A 23 mm cable sleeve rises from the middle of a robot's turret and loops across to the moving arm. Its first clip needs a firm support.

Datum: the upright cast face at the side of the turret, which has two M6 threads 40 mm apart at the same height.

The clip lies flat on a level surface 48 mm above the threads. It is held by an M6 self-clinching stud pressed in from below, 23 mm out from the face and 13 mm to the left of the midpoint between the threads, as one faces them. The clip's band is 15 mm wide.

Allow for a 50 N pull from the sleeve in any direction. The hall is dry and dusty. Quantity: 300 a year.

One level surface and one upright face make an angle, so a single bend does the job. It is laser-cut from 3 mm S235, bent once and painted.

The bracket is 64 mm wide, enough for both screws and the offset stud. The upright leg is 55 mm high. A 50 N pull on the sleeve, whose middle lies about 13 mm above the level surface, bends it with 50 x 61 = 3050 N mm; the section through the two screw holes has a modulus of 76 mm³, so the stress is 40 MPa. Stiffness, not strength, is the reason for 3 mm.

The level leg reaches 36 mm out and leaves 13 mm of metal beyond the stud's centre. The bend's inside radius equals the sheet's thickness. The screw holes are 6.6 mm, and the 6 mm stud hole is drilled, because the stud is pressed into it.

The part in CadQuery (millimetres):

```python
"""Cable bracket. z is the turret's axis and runs up from the floor; the cast face lies at y = 60 and looks to +y, with its threads at x = -10 and 30, z = 304."""

import cadquery as cq

CLEAR = {3: 3.4, 4: 4.5, 5: 5.5, 6: 6.6, 8: 9, 10: 11, 12: 13.5}

STUD_D = 6
PAD_Y = (-171, 60)
BRACKET_BOLTS = {"size": 6, "spots": [(-10, 304), (30, 304)]}
BRACKET_X, BRACKET_T, BRACKET_Z, BRACKET_OUT, BRACKET_CLIP = (-22, 42), 3, (297, 352), 36, (23, 83)


(x0, x1), (z0, z1), y, t = BRACKET_X, BRACKET_Z, PAD_Y[1], BRACKET_T
bracket = (
    cq.Workplane("YZ", origin=(x0, 0, 0))
    .moveTo(y, z0)
    .lineTo(y + t, z0)
    .lineTo(y + t, z1 - 2 * t)
    .tangentArcPoint((y + 2 * t, z1 - t), relative=False)
    .lineTo(y + BRACKET_OUT, z1 - t)
    .lineTo(y + BRACKET_OUT, z1)
    .lineTo(y + 2 * t, z1)
    .tangentArcPoint((y, z1 - 2 * t), relative=False)
    .close()
    .extrude(x1 - x0)
)
bolt_holes = (
    cq.Workplane("XZ", origin=(0, y + t, 0))
    .pushPoints(BRACKET_BOLTS["spots"])
    .circle(CLEAR[BRACKET_BOLTS["size"]] / 2)
    .extrude(t)
)
stud_hole = (
    cq.Workplane("XY", origin=(0, 0, z1))
    .center(*BRACKET_CLIP)
    .circle(STUD_D / 2)
    .extrude(-t)
)

result = bracket.cut(bolt_holes).cut(stud_hole)
```
